This is the wheel centre of a small indoor robot. It joins a gearmotor's shaft to a rubber tyre.

Measure along the shaft from the gearbox's front face. The shaft is 3 mm in diameter and 9.3 mm long. From 1 mm outward it has a flat, 2.5 mm across. A brass bearing, 3.9 mm in diameter, stands 0.6 mm proud of the face. The gearbox behind the face is 12 × 10 mm and must stay clear of the turning wheel.

The tyre's middle lies 5.5 mm out. Its bore is 38.4 mm and should be stretched by about 1 mm. Between its side walls it is 11.4 mm wide. The walls are 2.8 mm thick and reach in to a 27.6 mm opening.

The motor can stall at 30 N mm. A careless push on the robot puts 25 N on the wheel. The yearly need is 20,000, and the wheel should go on without glue or screws.

A hollow ABS moulding suits this: the open side leaves room for the gearbox, and one core forms everything inside.

The drum is 39.4 mm in diameter, 1 mm over the tyre's bore. It narrows slightly toward the outer face, with a rounded edge to lead the tyre on. Six ribs tie it to the boss and the 2 mm face. On the open side a 27.2 mm ring with twelve teeth stands inside the tyre's opening and backs its inner lip.

The D bore clears the shaft by 0.05 mm across. Three small crush ribs each bite 0.1 mm, so the grip doesn't hang on an exact bore. A slit keeps the boss from bursting as it is pressed on. The boss stops on the step where the shaft's flat begins, which leaves 0.4 mm to the brass bearing. Bore and slit run out through the face.

The model, in CadQuery:

```python
"""Hub. The origin is on the shaft's axis in the tyre's middle, 5.5 mm out from the gearbox's front face, and z runs outward.

TRACK is the distance between the robot's two tyre middles, and MOTOR_X that from the robot's middle to the gearbox's front face.
"""

import math
import cadquery as cq

DRAFT = 1
RIB_DRAFT = 0.6  # on ribs, seats and deep walls
TRACK = 104
TYRE_D, TYRE_W, TYRE_WALL = 44, 17, 2.8
TYRE_STRETCH = 1  # the bore is this much smaller than the drum
DRUM_D, DRUM_W = TYRE_D - 2 * TYRE_WALL + TYRE_STRETCH, TYRE_W - 2 * TYRE_WALL
HUB_WALL, HUB_FACE_T, HUB_RIBS, HUB_RIB_W = 1.5, 2, 6, 1.1
HUB_RING_D, HUB_TEETH, HUB_TOOTH_H, HUB_NOTCH_W = 27.2, 12, 2.4, 3.2
HUB_BOSS_D, HUB_SLIT_W, HUB_SLIT_L = 6.4, 1, 7
HUB_PLAY, HUB_PRESS = 0.05, 0.2  # the bore clears the shaft, and three crush ribs close on it
CRUSH_H = 0.3  # such a rib, from its base to its square crest
ROOT_R = 0.5  # inside corners of the mouldings
MOTOR_X = 46.5
SHAFT_D = 3
SHAFT_FLAT = 2.5
FLAT_START = 1


def level(z):
    return cq.Workplane("XY", origin=(0, 0, z))


def d_sketch(z, less=0.0):
    """The gearmotor's D shaft, with its flat toward -x."""
    r = (SHAFT_D - less) / 2
    flat = SHAFT_D / 2 - SHAFT_FLAT + less / 2
    y = math.sqrt(r**2 - flat**2)
    return level(z).moveTo(flat, -y).threePointArc((r, 0), (flat, y)).close()


def drum():
    """The drum's outside: it narrows to the closed face, with a round edge to lead the tyre on."""
    r, half = DRUM_D / 2, DRUM_W / 2
    return (
        cq.Workplane("XZ")
        .polyline([(0, -half), (r, -half), (r - DRUM_W * math.tan(math.radians(RIB_DRAFT)), half), (0, half)])
        .close()
        .revolve(360, (0, 0), (0, 1))
        .faces(">Z")
        .edges()
        .fillet(0.8)
    )


half = DRUM_W / 2
floor, boss_end = half - HUB_FACE_T, MOTOR_X + FLAT_START - TRACK / 2
hub = drum().cut(level(-half).circle(DRUM_D / 2 - HUB_WALL + 0.2).extrude(floor + half, taper=DRAFT))

# the boss, and a toothed ring that backs the tyre's inner lip
lean = (floor + half + HUB_TOOTH_H) * math.tan(math.radians(DRAFT))
ring, tip = HUB_RING_D / 2, -half - HUB_TOOTH_H
hub = hub.union(
    cq.Workplane("XZ")
    .polyline([(ring - HUB_WALL - lean, floor), (ring - HUB_WALL, tip), (ring - lean, tip), (ring, floor)])
    .close()
    .revolve(360, (0, 0), (0, 1))
)
hub = hub.union(level(floor).circle(HUB_BOSS_D / 2).extrude(boss_end - floor, taper=DRAFT))
hub = hub.edges().filter(lambda e: abs(e.Center().z - floor) < 0.01).fillet(ROOT_R)
hub = hub.cut(
    level(tip)
    .polarArray(ring - HUB_WALL / 2, 180 / HUB_TEETH, 360, HUB_TEETH)
    .rect(3 * HUB_WALL, HUB_NOTCH_W)
    .extrude(HUB_TOOTH_H, taper=3)
)

# ribs
rib = level(floor).rect(DRUM_D - HUB_WALL, HUB_RIB_W + 0.1).extrude(boss_end + 1.5 - floor, taper=RIB_DRAFT)
for i in range(HUB_RIBS // 2):
    hub = hub.union(rib.rotate((0, 0, 0), (0, 0, 1), (2 * i + 1) * 180 / HUB_RIBS))

# D bore for the N20 shaft, slit so that it can't burst; the boss stops on the end of the shaft's flat
hub = hub.cut(d_sketch(boss_end, -HUB_PLAY).extrude(half - boss_end))
hub = hub.cut(d_sketch(boss_end, -0.55).extrude(0.3, taper=45))
hub = hub.cut(
    level(boss_end)
    .moveTo(HUB_SLIT_L / 2, 0)
    .rect(HUB_SLIT_L, HUB_SLIT_W + 0.2)
    .extrude(half - boss_end, taper=0.55)
)

# crush ribs, one on the flat and two on the round, each with a lead-in
bite, start = CRUSH_H - HUB_PRESS / 2, boss_end + 1.5
round_ribs = level(start).polarArray(SHAFT_D / 2 + bite, -60, 120, 2).polygon(4, 2 * CRUSH_H)
flat_rib = level(start).pushPoints([(SHAFT_D / 2 - SHAFT_FLAT - bite, 0)]).polygon(4, 2 * CRUSH_H)
for crush in (round_ribs, flat_rib):
    wires = crush.vals()
    hub = hub.union(level(start).add(wires).toPending().extrude(half - start))
    hub = hub.union(level(start).add(wires).toPending().extrude(-0.6, taper=12))

result = hub
```
